This spool carries both windings of a 12 V starter solenoid and brings their leads safely through a steel core.

Requirements, measured from the core's front face toward the cap, with angles anticlockwise from the motor stud, seen from the cap:
- Two windings, one over the other, each four layers of 34 turns over 37 mm. Wires 1.0 mm (inner) and 0.6 mm, plus 0.05 mm enamel.
- Slides over a 28.06 mm brass sleeve, inside a 48 mm case bore.
- The case floor is 42 mm from the core; a rubber ring squeezed to 2 mm shares that length.
- The core is 6 mm thick, with 5 mm notches open to the rim, their bottoms at radius 14.3 mm, at −61°, 55° and 125°.
- A steel disc spring with a 41.5 mm bore lies on the core's back, 5.5 to 6.4 mm from the front face, and crosses the notches.
- Both starts leave at −61° and the inner winding's end at 55°, into rivet funnels at radius 19.4 mm, 15.3 mm beyond the core's face. The last end leaves at 125° and is earthed to the core.
- It must not turn. Engine bay, 110 °C; 200,000 a year.

Insulation, thin walls and lead guides in one piece call for injection moulding, in PA6-GF30.

The spool is 40 mm long, which leaves the rubber ring its 2 mm. Its bore is 28.2 mm at mid-length and opens by 0.6° toward both ends, so each core pin draws out. With a 30.6 mm hub the wall is 1.2 mm in the middle and 1.0 mm at the ends.

Eight layers build up to 30.6 + 8 × 1.05 + 8 × 0.65 = 44.2 mm. The 47 mm cheeks stand 1.4 mm above that and clear the case by 0.5 mm. They thicken from 1.1 mm at the rim to 1.3 mm at the root.

Two channels, 4.6 mm wide and 15 mm tall, pass through the core's notches and reach out to radius 20.5 mm, 0.25 mm inside the disc spring. They stop the spool turning, keep the leads off the core and end 0.3 mm short of the funnels. Their 2.2 mm slots take both starting wires side by side. Outwards the slots are open, so a slack lead can chafe on the spring's edge and short to earth. The outer winding's first turn reaches radius 15.3 + 4.2 + 0.65 = 20.15 mm, and a taut lead passes about 0.5 mm inside the spring: each must be drawn taut through its rivet before it is soldered. The earthed end needs only a slot in the cheek.

The part in FreeCAD (millimetres):

```python
"""Bobbin. z runs toward the cap, from the cheek at the rubber ring; the core's front face lies at z = 40."""

from math import radians, tan
import FreeCAD as App
import Part
from FreeCAD import Vector

PLAY = 0.2
LIGHT_DRAFT = 0.6
LEAN = tan(radians(LIGHT_DRAFT))
CASE_D = 56
NOSE_BORE = 28
BOBBIN_D, BOBBIN_BORE, BOBBIN_L, HUB_D, CHEEK_T, CHEEK_ROOT = 47, NOSE_BORE + PLAY, 40, 30.6, 1.1, 1.3
START_ANGLE = -61
END_ANGLE = 55
EARTH_ANGLE = 125
NOTCH_R = 16.8
NOTCHES = (START_ANGLE, END_ANGLE, EARTH_ANGLE)
CHANNEL_W, CHANNEL_SLOT, CHANNEL_R, CHANNEL_L = 4.6, 2.2, 20.5, 15

ORIGIN, Z = Vector(0, 0, 0), Vector(0, 0, 1)


def drafted_bar(foot, top):
    """A bar on the upper cheek, from a round nose at NOTCH_R outwards along x; foot and top are half widths."""
    nose = Part.makeCone(foot, top, CHANNEL_L, Vector(NOTCH_R, 0, BOBBIN_L), Z, 180)
    nose = nose.rotated(Vector(NOTCH_R, 0, 0), Z, 90)
    section = Part.makePolygon([
        Vector(NOTCH_R, -foot, BOBBIN_L),
        Vector(NOTCH_R, foot, BOBBIN_L),
        Vector(NOTCH_R, top, BOBBIN_L + CHANNEL_L),
        Vector(NOTCH_R, -top, BOBBIN_L + CHANNEL_L),
        Vector(NOTCH_R, -foot, BOBBIN_L),
    ])
    straight = Part.Face(section).extrude(Vector(CASE_D / 2 - NOTCH_R, 0, 0))
    return straight.fuse(nose).removeSplitter()


mouth, hub, cheek = BOBBIN_BORE / 2 + BOBBIN_L / 2 * LEAN, HUB_D / 2, BOBBIN_D / 2
profile = Part.makePolygon([Vector(x, 0, z) for x, z in [
    (mouth, 0), (cheek, 0), (cheek, CHEEK_T), (hub, CHEEK_ROOT), (hub, BOBBIN_L - CHEEK_ROOT),
    (cheek, BOBBIN_L - CHEEK_T), (cheek, BOBBIN_L), (mouth, BOBBIN_L), (BOBBIN_BORE / 2, BOBBIN_L / 2),
    (mouth, 0)]])
bobbin = Part.Face(profile).revolve(ORIGIN, Z, 360)
hub_ends = [
    edge for edge in bobbin.Edges
    if isinstance(edge.Curve, Part.Circle) and abs(edge.Curve.Radius - hub) < 1e-6
]  # both ends of the hub
bobbin = bobbin.makeFillet(0.3, hub_ends)

# the channels key into the core, and aim the leads at their rivets
outer, inner = CHANNEL_W / 2, CHANNEL_SLOT / 2
draft = CHANNEL_L * LEAN
channel = drafted_bar(outer, outer - draft).cut(drafted_bar(inner, inner + draft))
channel = channel.common(Part.makeCone(CHANNEL_R, CHANNEL_R - draft, CHANNEL_L, Vector(0, 0, BOBBIN_L)))
for angle in (START_ANGLE, END_ANGLE):
    bobbin = bobbin.fuse(channel.rotated(ORIGIN, Z, angle))

# Radial slots for the starts of both windings, the pull-in end and the hold-in end.
notch_z = BOBBIN_L - CHEEK_ROOT
notch_end = Part.makeCylinder(inner, CHEEK_ROOT, Vector(NOTCH_R, 0, notch_z), Z, 180)
notch_end = notch_end.rotated(Vector(NOTCH_R, 0, 0), Z, 90)
notch = Part.makeBox(CASE_D / 2 - NOTCH_R, CHANNEL_SLOT, CHEEK_ROOT, Vector(NOTCH_R, -inner, notch_z))
notch = notch.fuse(notch_end).removeSplitter()
for angle in NOTCHES:
    bobbin = bobbin.cut(notch.rotated(ORIGIN, Z, angle))

result = bobbin.removeSplitter()
Part.show(result)
```
